- Stiffens a 3 mm aluminium lid beside its window opening; one rib on each side, 800 a year.
- Datum: the lid's underside; x outward from a line 1 mm outside the opening's edge, y from the opening's middle. The opening runs from y -41 to 41.
- Heads of two window screws, 4 mm across and 1.6 high, hang under the lid at x 7, y ±50.
- On the left side the rib also works the lid switch: its lever, 3.6 wide, must be pressed 16 below the lid at y 93 toward the front. The only way down to it is a gap from x 14.5 to 20.5.
- Load: half the lid's weight moment of 1.6 N m, and the light force of the switch.
- Indoors; seen and touched when the lid is open.

A flat strip would add little stiffness, so the rib is an angle: an 18.5 mm flange under the lid and a leg 16 mm deep, both 2 mm thick. Its second moment is about 1,500 mm⁴, over 100 times that of the flange alone. With 0.8 N m on it, the leg's edge sees about 6 MPa.

The leg doubles as the switch's key. It stands at x 16.5 to 18.5, with 2 mm free on each side of the gap, and its edge lies at the 16 mm that the lever asks for. At 206 mm long, the rib passes the opening by 62 mm at each end and reaches past the lever. The leg's lower corners are rounded by 5 mm; the straight edge still covers the lever.

Two 5.5 mm holes let the window screws bear on the lid itself, with their heads sunk in the rib's thickness. The rib is the same from both ends, so one piece serves left and right. It is laser-cut from 5052, which bends well and spot-welds to the lid, then powder coated with it.

The model, in CadQuery:

```python
"""Lid rib. An angle that bridges the window's cut-out; the left one's edge works the lid switch. It lies under the lid at z = 0, its inner edge at x = 0"""

import cadquery as cq

SIDES = (-1, 1)
RIB_X, RIB_W, RIB_H, RIB_L, RIB_T = 57, 18.5, 16, 206, 2  # RIB_T is also the inside radius of its bend
FRAME_BOSSES = [(x * 64, y * 50) for x in SIDES for y in SIDES]

rib = (
    cq.Workplane("XZ")
    .moveTo(0, 0)
    .lineTo(RIB_W - 2 * RIB_T, 0)
    .tangentArcPoint((2 * RIB_T, -2 * RIB_T))
    .lineTo(RIB_W, -RIB_H)
    .lineTo(RIB_W - RIB_T, -RIB_H)
    .lineTo(RIB_W - RIB_T, -2 * RIB_T)
    .tangentArcPoint((-RIB_T, RIB_T))
    .lineTo(0, -RIB_T)
    .close()
    .extrude(RIB_L / 2, both=True)
)
rib = rib.edges("|X and <Z").fillet(5)
rib = (
    rib.copyWorkplane(cq.Workplane("XY"))
    .pushPoints([(u - RIB_X, v) for u, v in FRAME_BOSSES if u > 0])
    .hole(5.5, RIB_T)  # they clear the heads of the frame's screws
)

result = rib
```
